- Passes a catapult hook's pull into a drone's belly and battery tray, and laps the belly's middle seam from inside.
- Datum: y aft from the nose tip, z up from the nose's lowest point.
- Hook: tang 8 mm wide and 16 mm long, centred at y 450, rising from z 28.5 to 46.2. Its shoulders bear at z 28.5, and an M5 screw draws it up from the tray.
- Pull: 700 N forward at z 23.5.
- Tray underside: z 46.5. A frame's rear face stands at y 437.
- Belly outside: z 22 at y 370, 31 at 480, 41 at 600 and 51 at 680; its inner glue face lies 1.6 mm further in. It has a 23 mm hole at the hook.
- The seam needs cover from y 304 to 674. Frames leave a notch 28 mm wide there. A 3 mm drain passes at y 640.
- Wet, -30 to 40 °C; 200 a year.

One piece has to fit a curved belly, a flat tray and a square tang. Printed PA12 follows all three without a tool, which suits 200 a year.

The block is 30 mm wide and 60 mm long, and is bonded to tray, belly and frame, so the pull spreads over three faces. The slot is 8.4 x 16.4 mm, 0.2 mm clear all round. The mean pressure on its end is 700/(8 x 17.7) = 4.9 MPa. The pull acts 14 mm below the slot's middle, which adds about 23 MPa at the edge if the screw gives no help. That is within PA12's strength, but not by a wide margin in the heat.

A 22.6 mm boss fills the belly's hole and gives the hook's shoulders their seat, so a blow from below goes into the block and not the thin shell. An 18 x 24 mm pocket behind the slot saves material. The seam strip is 24 mm wide and 1 mm thick, and carries the drain hole.

CAD program (CadQuery, mm):

```python
"""Keel block. Bonded between tray and belly, it spreads the hook's push over both; its boss fills the belly's hole, and its strip laps the seam"""

import math
import cadquery as cq

BOND = 0.2
POD = [(151.5, 76, 0, 152, 2), (200, 75, 4, 155, 2.05), (260, 73, 11, 160, 2.15), (370, 71, 22, 166, 2.25), (480, 69, 31, 166, 2.25), (600, 64, 41, 161, 2.25),
       (680, 56, 51, 155, 2.2), (740, 46, 61, 149, 2.1), (800, 32, 77, 141, 2), (846, 25, 87, 137, 2), (916, 25, 87, 137, 2)]
WALL = 1.4
LINING = WALL + BOND
STRIP_W = 24
STRIP_T = 1
KEEL_STRIP = (304, 674)
FRAME_T = 3
KEEL_FRAME = 434
TRAY_T = 4
LAUNCH_Y, LAUNCH_T, LAUNCH_Z, TANG_W, KEEL_BLOCK = 450, 8, (15, 28.5), 16, (30, 60)  # the launch hook, from its lowest edge to its shoulders
KEEL_BOSS = 22.6
DRAIN_Y = 640
DRAIN_D = 3
CELL_D = 21.2
CELL_PITCH = 22.2
CASE_WALL = 0.5
HOLDER_WALL = 0.8
BATTERY_Z = 104
MAT = (40, 60, 3)
HOLDER_R = CELL_D / 2 + BOND / 2 + HOLDER_WALL
CASE_R = HOLDER_R + CASE_WALL
TRAY_Z = BATTERY_Z - CELL_PITCH * math.sqrt(3) - CASE_R - MAT[2]


def pod_row(y):
    """Half width, belly, back and fullness at y, on curves through the rows that never overshoot them."""
    rates = [[(q - p) / (b[0] - a[0]) for p, q in zip(a, b)] for a, b in zip(POD, POD[1:])]
    slopes = [rates[0], *([2 * p * q / (p + q) if p * q > 0 else 0 for p, q in zip(a, b)] for a, b in zip(rates, rates[1:])), rates[-1]]
    k = min(max(sum(row[0] <= y for row in POD) - 1, 0), len(POD) - 2)
    step = POD[k + 1][0] - POD[k][0]
    t = (y - POD[k][0]) / step
    return [(1 + 2 * t) * (1 - t) ** 2 * a + t * (1 - t) ** 2 * step * p + t * t * (3 - 2 * t) * b + t * t * (t - 1) * step * q for a, b, p, q in zip(POD[k], POD[k + 1], slopes[k], slopes[k + 1])][1:]


def pod_size(y, inset=0):
    here, ahead, behind = pod_row(y), pod_row(y - 1), pod_row(y + 1)
    return [v + sign * inset * math.hypot(1, (b - a) / 2) for v, a, b, sign in zip(here, ahead, behind, (-1, 1, -1, 0))]


def pod_arc(y, inset, side):
    """Half of the section, from the back round one side to the belly."""
    half, belly, back, n = pod_size(y, inset)
    points = []
    for k in range(13):
        s, c = math.sin(k * math.pi / 12), math.cos(k * math.pi / 12)
        r = (abs(s) ** n + abs(c) ** n) ** (-1 / n)
        points.append(cq.Vector(side * half * r * s, y, (belly + back) / 2 + (back - belly) / 2 * r * c))
    pull = side * half * math.pi / 12
    return cq.Edge.makeSpline(points, tangents=[cq.Vector(pull, 0, 0), cq.Vector(-pull, 0, 0)], parameters=[float(k) for k in range(13)], scale=False)


def pod_section(y, inset):
    return cq.Wire.assembleEdges([pod_arc(y, inset, 1), pod_arc(y, inset, -1)])


def pod_body(inset, y0, y1):
    """The pod's solid, inset under its surface."""
    count = max(round((y1 - y0) / 22), 3)
    return cq.Solid.makeLoft([pod_section(y0 + (y1 - y0) * k / count, inset) for k in range(count + 1)])


(w, long), front, top = KEEL_BLOCK, KEEL_FRAME + FRAME_T, TRAY_Z - TRAY_T

pocket = (
    cq.Workplane("XY", origin=(0, front + long - 18, 0))
    .rect(w - 12, 24)
    .extrude(top)
    .edges("|Z")
    .fillet(4)
)
strip = (
    cq.Workplane("XY", origin=(0, KEEL_STRIP[0], 0))
    .box(STRIP_W, KEEL_STRIP[1] - KEEL_STRIP[0], 70, centered=(True, False, False))
    .cut(pod_body(LINING + STRIP_T, KEEL_STRIP[0] - 4, KEEL_STRIP[1] + 4))
)
boss = cq.Workplane("XY", origin=(0, LAUNCH_Y, LAUNCH_Z[1])).circle(KEEL_BOSS / 2).extrude(top - LAUNCH_Z[1])
slot = cq.Workplane("XY", origin=(0, LAUNCH_Y, 0)).rect(LAUNCH_T + 0.4, TANG_W + 0.4).extrude(top)
drain = cq.Workplane("XY", origin=(0, DRAIN_Y, pod_row(DRAIN_Y)[1] - 2)).circle(DRAIN_D / 2).extrude(8)

keel = (
    cq.Workplane("XY", origin=(0, front, 0))
    .box(w, long, top, centered=(True, False, False))
    .cut(pocket)
    .union(strip)
    .intersect(pod_body(LINING, KEEL_STRIP[0] - 6, KEEL_STRIP[1] + 6))
    .union(boss)
    .cut(slot)
    .cut(drain)
)

result = keel
```
